At the front of a gear case a worm's bearing needs its outer ring held against a shoulder. Design the closure that does this; we build two drives a year.

Take the worm's axis and the case's front face as datum. The bearing is 22 mm outside, in a bore of the same size, and its outer ring lies 8 mm below the face, give or take machining error. A nut turns in front of it, 15 mm over its corners, ending 1 mm below the face. A 6 mm shaft stub runs out 12 mm beyond the face and turns with the worm, at up to 8,200 rpm. The drive is worn on a leg.

The flat face reaches 27 mm above the axis, 13.3 mm below it and 20 mm to each side. Four M3 threads are at 13 mm to each side, 17.5 mm above and 8.5 mm below. Thrust on the ring is 333 N at peak and 2.2 kN if the drive runs into its stop. The bearing is sealed; lint should stay out.

The ring's depth varies from case to case, so the part has a spigot that is faced to the measured depth at fitting. With stock to face off, one closure does for any case, without shims. A shoulder cut to ±0.2 mm and a bearing up to 0.12 mm narrow can put the ring 8.32 mm deep, and a spigot of the nominal 8 mm would leave it 0.32 mm loose. So the spigot is made 8.6 mm long, which at ±0.2 mm still reaches the deepest ring; its edge is broken again after facing.

- It is milled on both faces from 7075 and anodised black.
- The plate is 36 × 34 × 3 mm, centred 4.5 mm above the axis with the screws. Its lower edge then lies 12.5 mm below the axis, just inside the flat.
- The spigot is 8.6 mm long before facing and 21.9 mm outside, so it enters the bearing's bore freely. Its 18 mm bore clears the nut's corners by 1.5 mm.
- In the worst case 2.2 kN presses on the spigot's end, 89 mm² inside its chamfer, which is 25 MPa. The lower two screws are nearer the axis and take 2,200 × 17.5 / 26 / 2 = 740 N each.
- A 7 mm blind hole takes the stub with 0.5 mm all round and 1 mm at its end. Closed outside, it keeps lint out.
- Bare, the stub would turn 9 mm out of the plate and could wind in hair or clothing. A closed hood covers it, 12 mm outside and 12 mm high, with 2.5 mm of wall and a 2 mm end. It is milled in one piece with the plate, so it can't be left off.

CAD program (build123d, mm):

```python
"""Worm cap. Its spigot has stock to be faced to the measured depth of the worm bearing's outer ring, and holds it on its shoulder.
Its hood covers the shaft's turning stub.
z runs outward along the worm's axis, with the case's front face at z = 56; y points up."""

from build123d import *

CLEAR = {2: 2.2, 3: 3.4, 4: 4.5, 5: 5.5}
LEAD_IN = 0.5
CHAMBER_W = 112
WORM_SHAFT, WORM_STUB_D = (-71, 68), 6
WORM_BEARING = (8, 22, 11)
WORM_SEAT = 37
WORM_BEARING_TO = WORM_SEAT + WORM_BEARING[2]
WORM_CAP, WORM_CAP_T, WORM_CAP_PITCH, WORM_CAP_UP, WORM_CAP_BORE = (36, 34), 3, 26, 4.5, 18
WORM_CAP_STOCK = 0.6  # the ring can lie 0.32 deeper than nominal, and the spigot come out 0.2 short
HOOD_D, HOOD_GAP, HOOD_END = 12, 1, 2  # the gap is at the stub's end


def half_section(points):
    """The face through (diameter, z) corners, to be revolved about z."""
    return Face(Wire.make_polygon([(d / 2, 0, z) for d, z in points]))


def turned(points, edge=LEAD_IN):
    """Revolves (diameter, z) corners; those with a third figure get that share of the chamfer."""
    corners = []
    for before, here, after in zip([points[-1], *points], points, [*points[1:], points[0]]):
        at = Vector(here[0] / 2, here[1])
        ways = [(Vector(p[0] / 2, p[1]) - at).normalized() * edge * here[2] for p in (before, after)] if len(here) > 2 else [Vector()]
        corners += [(2 * (at + way).X, (at + way).Y) for way in ways]
    revolve(half_section(corners), Axis.Z)


def bored(places, steps):
    """Cuts a hole of (diameter, depth) steps below each place."""
    with Locations(*places):
        add(Solid.revolve(half_section([(0, 0), *((d, -z) for d, z in steps), *[(0, -steps[-1][1])] * (steps[-1][0] > 0)]), 360, Axis.Z), mode=Mode.SUBTRACT)


def drilled(places, d, depth):
    bored(places, [(d, 0), (d, depth)])


WORM_CAP_HOLES = [Pos(x * WORM_CAP_PITCH / 2, WORM_CAP_UP + y * WORM_CAP_PITCH / 2, CHAMBER_W / 2) for x in (-1, 1) for y in (-1, 1)]

face, spigot = CHAMBER_W / 2, WORM_BEARING[1] - 0.1
low, top, roof = WORM_BEARING_TO - WORM_CAP_STOCK, face + WORM_CAP_T, WORM_SHAFT[1] + HOOD_GAP
with BuildPart() as cap:
    with BuildSketch(Plane.XY.offset(face)), Locations((0, WORM_CAP_UP)):
        RectangleRounded(*WORM_CAP, 3)
    extrude(amount=WORM_CAP_T)
    turned([(WORM_CAP_BORE, low), (spigot, low, 1), (spigot, face), (WORM_CAP_BORE, face)])
    turned([(0, top), (HOOD_D, top), (HOOD_D, roof + HOOD_END, 2), (0, roof + HOOD_END)])
    drilled([Pos(0, 0, roof)], WORM_STUB_D + 1, roof - face)  # blind, from the spigot's side
    drilled([p * Pos(0, 0, WORM_CAP_T) for p in WORM_CAP_HOLES], CLEAR[3], WORM_CAP_T)

result = cap.part
```
